- Holds one wheel gearmotor in a robot car's sheet-metal tub and closes the opening round it.
- Datum: middle of the motor's front face; x outward along the shaft, z up, in mm.
- Motor: gearbox 12 wide, 10 high, 9 long, then a 15 long can of the same outline or less. Bush 4 across; two M1.6 threads at y ±4.5.
- Tub floor: z -6.3 to -4.3, flat out to x -7. Opening 15.8 wide from x -24.55 outward. Holes for M2 at x -12.5, y ±10.8.
- Tub wall: x -5 to -3, opening 15.8 wide up to z 9. The part enters from inside, raised about 2.
- A coupler turns from x 2.6 outward; the M1.6 heads, 0.7 high, must stay behind it.
- Load: 15 N upward on a wheel at x 24; 0.15 N m about the shaft.
- Dry, dusty floors; 8,000 a year.

Holding the motor, closing two openings and taking threads would need several sheet pieces. At 8,000 a year one moulding in glass-filled nylon replaces them.

A sleeve with side walls about 1.5 mm thick encloses the gearbox with 0.05 mm a side. Small reliefs clear the gearbox's square corners. The room widens behind the gearbox, so one slide can draw out. A 1.5 mm front face takes the two motor screws, whose heads end 0.4 mm short of the coupler.

The sleeve's underside fills the floor's opening flush. Feet 29 mm across seat on the floor beside it. A lip on top covers the height that the wall's opening needs for fitting.

The wheel load tips the part about its inner end: 15 x 48.3 / 11.8 = 61 N, or 31 N on each M2 screw. These go into brass inserts 4 mm long, in bosses 5 mm high.

The part in build123d (millimetres):

```python
"""Motor clamp. About the middle of the motor's face, shaft along x. A sleeve that encloses the gearbox and closes the tub's floor and wall; its feet seat on the floor."""

import math
from build123d import *

CLEAR = {1.6: 1.8, 2: 2.3, 2.5: 2.9, 3: 3.3, 4: 4.5}  # clearance holes by screw size
TYRE_D = 80
AXLE_Z = TYRE_D / 2
MOTOR_FACE = 41
GEARBOX_L = 9
CAN_L = 15
MOTOR_W = 12
MOTOR_H = 10
MOTOR_HOLES, BUSH_D = 9, 4  # two M1.6 in the gearbox's face, and its bush
CLAMP_X, CLAMP_SPAN, CLAMP_WALL, CLAMP_FACE, CLAMP_PLAY, INSERT_D, INSERT_L = 28.5, 21.6, 1.6, 1.5, 0.05, 3, 4
CLAMP_L = GEARBOX_L + CAN_L + 0.3
CLAMP_HALF, CLAMP_TOP = MOTOR_W / 2 + CLAMP_PLAY + CLAMP_WALL, MOTOR_H / 2 + CLAMP_PLAY + CLAMP_WALL
CLAMP_ROUND, RELIEF_INSET = 0.75, 0.5  # inside corners have half the wall; in the motor's room their centres lie this far inside the gearbox's square corners
CLAMP_LIFT = 2.1  # it goes through the tub's wall this far above its place, then drops into the floor
BODY_T = 2
BELLY = 33.7
TUB_HALF = 38
FLOOR = BELLY + BODY_T
SETBACK_90 = 2 * BODY_T


def clamp_room():
    """The motor's room in its clamp: close on the gearbox's sides and relieved round its corners, wider round the can, with the holes for bush and face screws."""
    with BuildPart() as room:
        with BuildSketch(Plane.YZ):
            RectangleRounded(MOTOR_W + 2 * CLAMP_PLAY, MOTOR_H + 2 * CLAMP_PLAY, CLAMP_ROUND)
            with GridLocations(MOTOR_W - 2 * RELIEF_INSET, MOTOR_H - 2 * RELIEF_INSET, 2, 2):
                Circle(CLAMP_ROUND)
        extrude(amount=-GEARBOX_L)
        extrude(room.faces().sort_by(Axis.X)[0], 2 * CAN_L, taper=-0.7)
        with BuildSketch(Plane.YZ):
            Circle(BUSH_D / 2 + CLAMP_PLAY)
            with GridLocations(MOTOR_HOLES, 0, 2, 1):
                Circle(CLEAR[1.6] / 2)
        extrude(amount=CLAMP_FACE + 1)
    return room.part


foot_z, draft, sleeve_l, boss_d = FLOOR - AXLE_Z, 0.7, 17, 6
nose = CLAMP_FACE - foot_z * math.tan(math.radians(draft))
flat_end, wall = TUB_HALF - SETBACK_90 - MOTOR_FACE - 0.2, TUB_HALF - BODY_T - MOTOR_FACE - 0.2
floor, from_end = Plane.XY.offset(foot_z), (Align.MAX, Align.CENTER)
with BuildPart() as clamp:
    with BuildSketch(floor), Locations((nose, 0)):
        RectangleRounded(sleeve_l + nose, 2 * CLAMP_HALF, 0.6, align=from_end)
    extrude(amount=CLAMP_TOP - foot_z, taper=draft)
    with BuildSketch(floor), Locations((CLAMP_X - MOTOR_FACE, 0)):
        SlotOverall(CLAMP_SPAN + boss_d - 0.4, boss_d, rotation=90)
    extrude(amount=INSERT_L + 1, taper=draft)
    fillet(clamp.edges(Select.NEW).filter_by(lambda e: e.center().Z > foot_z + 1), CLAMP_ROUND)
    with BuildSketch(floor), Locations((flat_end, 0)):
        RectangleRounded(CLAMP_L + flat_end, CLAMP_SPAN + boss_d + 1.4, 2, align=from_end)
    extrude(amount=CLAMP_WALL, taper=draft)
    fillet(clamp.edges(Select.NEW).group_by(lambda e: round(e.center().Z, 2))[-1], CLAMP_ROUND)
    with BuildSketch(floor), Locations((nose, 0)):
        RectangleRounded(CLAMP_L + nose, 2 * CLAMP_HALF, 0.6, align=from_end)
    extrude(amount=-BODY_T, taper=draft)
    with BuildSketch(Plane.XY.offset(CLAMP_TOP)), Locations((wall, 0)):  # covers the top of the wall's window
        Rectangle(CLAMP_WALL - 0.2, 2 * CLAMP_HALF - 0.4, align=from_end)
    extrude(amount=CLAMP_LIFT + 0.7, taper=draft)
    fillet(clamp.edges().filter_by(Axis.Y).filter_by(lambda e: abs(e.center().Z - CLAMP_TOP) < 0.01 and abs(e.center().X - wall) < CLAMP_WALL), 0.5)
    add(clamp_room(), mode=Mode.SUBTRACT)
    with Locations((CLAMP_X - MOTOR_FACE, 0)), GridLocations(0, CLAMP_SPAN, 1, 2):
        Hole(INSERT_D / 2)

result = clamp.part
```
